The wires and feed tube of a delta printer's moving head run in one 8 mm bundle. This part guides the bundle up past the rear tower. Positions are from the midpoint between the tower's rods, y outward.

- It holds on two 8 mm ground rods at x ±22.5, whose spacing may be off by 0.3 mm, and must not slip down.
- Two strands of 6 mm wide belt run between the rods at x ±6.4 and must not touch it.
- A carriage 18 mm deep, reaching to x ±31.5, comes down the rods. The part has 28.5 mm of height below its lowest point.
- The bundle comes up from behind and must leave upward and to the left, clear of the carriage, without a sharp bend.
- It is fitted after the rods are in place, from their upper ends.
- One for each of 3,000 printers a year.

The clip is a block of 61 x 16 mm, 25 mm high, which leaves 3.5 mm under the carriage. A 1 mm slit joins its rod bores to the belt's window, and two tapping screws from behind draw it shut, so friction holds the height.

The left bore is round, 8.1 mm. The right one is a slot with 0.4 mm of float each way, so an error in the rods' spacing doesn't force them together. The window is 20 x 9 mm and leaves 1.5 mm beside the belt's edges.

The bundle passes through a 9 mm eye on the left. The eye leans by 24°, from (-28.5, 12) at the bottom to (-38.5, 7) at the top, so the bundle already points away from the carriage when it leaves.

It is printed in PETG with the bores upright. The screws then bend the jaws along the layers instead of pulling the layers apart.

CAD program (build123d, mm):

```python
"""Loom clip."""

from math import acos, cos, hypot, sin
from build123d import *

ROD_PITCH = 45
SIDES = (-1, 1)
LEAD_IN = 0.5
M3_CLOSE = 3.2
M3_HEAD_CLOSE = 6
TAPPING_PILOT = 2.3
ROD_D = 8
CLIP_H = 25
CLIP_T = 16
CLIP_CORNER = 5
CLIP_WINDOW, CLIP_PLAY, CLIP_SLIT = (20, 9, 2), 0.1, 1  # the belt's window, with its corners
CLIP_FLOAT = 0.4  # the right rod's bore is a slot, which takes so much error of the pitch each way
CLIP_SCREW_X, CLIP_SCREW_Y, CLIP_PILOT_L = 14.3, 3, 7.1
CLIP_EYE, CLIP_EYE_D, CLIP_EYE_BORE = ((-28.5, 12), (-38.5, 7)), 13, 9  # the loom's eye at the bottom and at the top
LOW = (Align.CENTER, Align.CENTER, Align.MIN)
HIGH = (Align.CENTER, Align.CENTER, Align.MAX)


def facing(origin, normal, x_dir=None):
    """The place whose z points along normal."""
    return Plane(origin=origin, x_dir=x_dir, z_dir=normal).location


def outward(y, z, x=0):
    """A place on a tower or wall whose z points outward and whose y points up."""
    return facing((x, y, z), (0, 1, 0), (-1, 0, 0))


def half_section(points):
    """A profile of (radius, z) points, to be revolved about z."""
    with BuildSketch(Plane.XZ) as section:
        Polygon(*points, align=None)
    return section.sketch


def socket_bore(d, depth):
    """A blind bore down from z = 0 with a lead-in at its mouth."""
    with BuildPart() as bore:
        revolve(half_section([(0, 0), (0, -depth), (d / 2, -depth), (d / 2, -LEAD_IN), (d / 2 + LEAD_IN, 0)]), Axis.Z)
    return bore.part


def clip_lobe(eye, z):
    """The clip's plan from its left rod to the loom's eye."""
    rod, reach = Vector(-ROD_PITCH / 2, 0), hypot(eye[0] + ROD_PITCH / 2, eye[1])
    big, small = CLIP_T / 2 - 0.1, CLIP_EYE_D / 2
    lean = acos((big - small) / reach)
    with BuildSketch(Plane((rod.X, 0, z), (eye[0] - rod.X, eye[1], 0), (0, 0, 1))) as lobe:
        with BuildLine():
            near = ThreePointArc((big * cos(lean), big * sin(lean)), (-big, 0), (big * cos(lean), -big * sin(lean)))
            far = ThreePointArc((reach + small * cos(lean), -small * sin(lean)), (reach + small, 0), (reach + small * cos(lean), small * sin(lean)))
            Line(near @ 1, far @ 0)
            Line(far @ 1, near @ 0)
        make_face()
    return lobe.sketch


CLIP_SCREWS = [outward(CLIP_SCREW_Y, CLIP_H / 2, side * CLIP_SCREW_X) for side in SIDES]

low, high = Vector(*CLIP_EYE[0], 0), Vector(*CLIP_EYE[1], CLIP_H)
with BuildPart() as clip:
    with BuildSketch():
        RectangleRounded(ROD_PITCH + CLIP_T, CLIP_T, CLIP_CORNER)
    extrude(amount=CLIP_H)
    loft([clip_lobe(CLIP_EYE[0], 0), clip_lobe(CLIP_EYE[1], CLIP_H)])
    with Locations(facing((low + high) / 2, high - low)):
        Cylinder(CLIP_EYE_BORE / 2, 2 * CLIP_H, mode=Mode.SUBTRACT)
    with BuildSketch():
        RectangleRounded(*CLIP_WINDOW)
        Rectangle(ROD_PITCH, CLIP_SLIT)  # two screws from behind draw it shut on the rods
    extrude(amount=CLIP_H, mode=Mode.SUBTRACT)
    with Locations((-ROD_PITCH / 2, 0)):
        add(socket_bore(ROD_D + CLIP_PLAY, CLIP_H), rotation=(180, 0, 0), mode=Mode.SUBTRACT)
    with BuildSketch(Plane.XY.offset(LEAD_IN)) as slot:
        with Locations((ROD_PITCH / 2, 0)):
            SlotCenterToCenter(2 * CLIP_FLOAT, ROD_D + CLIP_PLAY)
    extrude(amount=CLIP_H, mode=Mode.SUBTRACT)
    extrude(slot.sketch, -LEAD_IN, taper=-45, mode=Mode.SUBTRACT)
    with Locations(*CLIP_SCREWS):
        Cylinder(M3_HEAD_CLOSE / 2, CLIP_T, align=LOW, mode=Mode.SUBTRACT)
        Cylinder(M3_CLOSE / 2, CLIP_SCREW_Y, align=HIGH, mode=Mode.SUBTRACT)
        Cylinder(TAPPING_PILOT / 2, CLIP_SCREW_Y + CLIP_PILOT_L, align=HIGH, mode=Mode.SUBTRACT)

result = clip.part
```
